In an air-driven indexing table, one upright rod opens two air valves in the right order. It stands on a 5 mm shift plate, in a 4.5 mm hole, and moves down 7 mm with it. Heights are from the plate's top face in its upper position.

The rod runs in an 8 mm housing bore between 0.7 and 40.2; the table turns above 41.2. At the bottom of the stroke 8.3 mm is free under the plate.

Two horizontal poppets point at the rod's axis, valve B at 5.2 and valve A at 25.2. Their tips are 1 mm flats with flanks at 35° to the rod's axis. When shut they stand 2.65 mm from that axis and must not be touched. The rod must lift A by 0.8 mm at the bottom of the stroke and B by 0.8 mm at the top, each only in the last 1.5 mm. Air at 8 bar holds each shut on an 8 mm seat. 900 cycles an hour, two shifts; 500 a year.

Each valve may open only in the last 1.5 mm of travel. A 4.5 mm neck passes the shut tips with 0.4 mm to spare, and a 35° cone at each end of it does the lifting. The 0.8 mm of lift takes 0.8 / tan 35° = 1.1 mm of stroke. The upper cone reaches valve A when the rod is down, the lower one valve B when it is up.

Air holds a poppet with 50 mm² × 0.8 MPa = 40 N, which costs the shift plate about 40 × tan 35° = 28 N before friction. Above the upper cone the rod is 7.95 mm across, so the bore takes the side push right beside valve A.

The tips rub on the cones 900 times an hour. The rod is turned from 31CrMoV9, nitrided because that distorts a slender part little, and ground. An M4 stud below goes through the shift plate to a nut; it isn't nitrided. A 1.5 mm slot in the top holds the rod while the nut is tightened.

The part in build123d (millimetres):

```python
"""Cam rod, upright on the z axis. Here z is 0 at the housing's underside; the shift plate's top face, the brief's datum, is at 24.8."""

from math import radians, tan
from build123d import *

M4 = (4, 0.7, 3.3)
LEAD = 0.5  # chamfer at fits
PINION_Z = 14.5
SHOULDER = 10.3
LOCK_STROKE = 7
TAIL_Z = PINION_Z + SHOULDER
LINE_A = (-100, 50)
CAM_AT, CAM_BORE, CAM_D, CAM_NECK_D, CAM_TOP, CAM_ANGLE, CAM_STUD = (-23.5, -102), 8, 7.95, 4.5, 64.5, 35, 11
CAM_SLOT = 1.5  # to hold the rod by while its nut is tightened
VALVES = VALVE_A, VALVE_B = (CAM_AT[0], LINE_A[1]), (CAM_AT[0], 30)
VALVE_GAP = 0.4
VALVE_LIFT = 0.8
STEM_TIP_D = 1
CAM_SLOPE = tan(radians(CAM_ANGLE))
DOWN = (Align.CENTER, Align.CENTER, Align.MAX)


def turned(*profile):
    """A body of revolution about z from (radius, z) corners."""
    with BuildPart() as body:
        with BuildSketch(Plane.XZ):
            Polygon(*profile, align=None)
        revolve(axis=Axis.Z)
    return body.part


def cam_profile():
    """From the top down: guide, cone for valve A, neck, cone for valve B, foot."""
    r, neck, rise = CAM_D / 2, CAM_NECK_D / 2, (VALVE_GAP + VALVE_LIFT) / CAM_SLOPE - STEM_TIP_D / 2
    high, low, cone = VALVE_A[1] + LOCK_STROKE - rise, VALVE_B[1] + rise, (r - neck) / CAM_SLOPE
    return [(r - LEAD, CAM_TOP), (r, CAM_TOP - LEAD), (r, high + cone), (neck, high), (neck, low), (r, low - cone), (r, TAIL_Z)]


# without the centre hole in its top
stud, end = M4[0] / 2, TAIL_Z - CAM_STUD
with BuildPart() as rod:
    add(turned((0, CAM_TOP), *cam_profile(), (stud, TAIL_Z), (stud, end + LEAD), (stud - LEAD, end), (0, end)))
    with Locations((0, 0, CAM_TOP)):
        Box(CAM_BORE, CAM_SLOT, CAM_SLOT, align=DOWN, mode=Mode.SUBTRACT)

result = rod.part
```
